Each driven wheel of an indoor robot hangs on its gearmotor's shaft, and this part joins the gearmotor to the chassis. It alone decides whether the wheel points straight ahead. We need 200 a year.

Measure from the gearmotor's front face, on the axle line:
- gearmotor 36 mm across, lying inboard; pilot 22 mm across and 2 high; four M3 threads on a 28 mm circle
- chassis top: flat, 27 mm below the axle
- two 4 mm dowels stand 4 mm out of it, 19 mm inboard, 17 mm either side of the axle
- chassis holes for M4 screws from below: 10 and 28 mm inboard, 17 mm either side
- the turning wheel begins 5 mm outboard; its tyre's centre is at 17 mm

Worst load: 150 N upward at the tyre, when someone leans on the robot. Peak wheel torque is 1.5 N m.

An angle does this job: an upright for the motor's face and a foot for the chassis. I laser-cut and bend it from 3 mm mild steel and zinc-plate it.

The upward load tries to peel the foot off at its outer screw row. There 150 N × 27 mm = 4,050 N mm meets a section 42 mm wide net of two holes, 63 mm³, so about 64 MPa. Steel S235 takes that easily, and 3 mm leaves 2 mm of air to the wheel.

A bend isn't accurate enough to aim a wheel, so the pilot hole and the foot's holes are made afterwards in one jig. One dowel gets a round hole of 4.1 mm. The other gets a slot along the line between the dowels, so their spacing can vary without spoiling the angle.

The foot is tapped M4, so its screws go in from below and none needs a nut above the chassis.

The part in build123d (millimetres):

```python
"""Motor bracket. About the gearmotor's face and shaft; a reamed hole takes its pilot, and two dowels set the wheel's toe"""

import math
from build123d import *

CLEAR = {1.7: 2, 2: 2.4, 3: 3.4, 4: 4.5, 5: 5.5, 6: 6.6}  # clearance holes
CHASSIS_T = 4
PLATE_T, PLATE_R = 3, 3  # the sheet, and its inside bend radius
CHASSIS_Z = 19
DECK_Z = CHASSIS_Z + CHASSIS_T
GEAR_PILOT = (22, 2)
GEAR_PCD = 28
WHEEL_D = 100
AXLE_Z = WHEEL_D / 2
BRACKET_W, BRACKET_FOOT, BRACKET_TOP = 50, 35, 22
BRACKET_SCREWS, BRACKET_DOWELS = [(x, y) for x in (-10, -28) for y in (-17, 17)], [(-19, -17), (-19, 17)]
DOWEL, DOWEL_PLAY = (4, 8), 0.1
DIAGONAL = range(45, 360, 90)


def polar(r, angle):
    return r * math.cos(math.radians(angle)), r * math.sin(math.radians(angle))


BRACKET_HOLES = [polar(GEAR_PCD / 2, a) for a in DIAGONAL]


def bent(points, t, r):
    """Side view of bent sheet: points along one face, the metal to their left, inside radius r."""
    face = [Vector(*p) for p in points]
    ways = [(b - a).normalized() for a, b in zip(face, face[1:])]
    left = [Vector(-w.Y, w.X) for w in ways]
    mitres = [left[0], *((a + b) / (1 + a.dot(b)) for a, b in zip(left, left[1:])), left[-1]]
    back = [p + m * t for p, m in zip(face, mitres)]
    with BuildSketch() as s:
        Polygon(*face, *back[::-1], align=None)
        for p, q, a, b in zip(face[1:], back[1:], ways, ways[1:]):
            for corner, radius in zip((p, q), (r + t, r) if a.cross(b).Z > 0 else (r, r + t)):
                fillet(s.vertices().sort_by_distance(corner)[0], radius)
    return s.sketch


floor = DECK_Z - AXLE_Z
with BuildPart() as p:
    extrude(Plane.XZ * bent([(-BRACKET_FOOT, floor), (PLATE_T, floor), (PLATE_T, BRACKET_TOP)], PLATE_T, PLATE_R), BRACKET_W / 2, both=True)
    fillet(p.edges().filter_by(Axis.X).group_by(Axis.Z)[-1], 14)
    fillet(p.edges().filter_by(Axis.Z).group_by(Axis.X)[0], 4)
    with Locations(Plane.YZ.offset(PLATE_T)):
        Hole(GEAR_PILOT[0] / 2, PLATE_T)
        with Locations(*BRACKET_HOLES):
            Hole(CLEAR[3] / 2, PLATE_T)
    with BuildSketch(Plane.XY.offset(floor)):
        with Locations(*BRACKET_SCREWS):
            Circle(4 / 2)
        with Locations(BRACKET_DOWELS[0]):
            Circle((DOWEL[0] + DOWEL_PLAY) / 2)
        with Locations(BRACKET_DOWELS[1]):
            SlotCenterToCenter(2, DOWEL[0] + DOWEL_PLAY, rotation=90)
    extrude(amount=PLATE_T, mode=Mode.SUBTRACT)

result = p.part
```
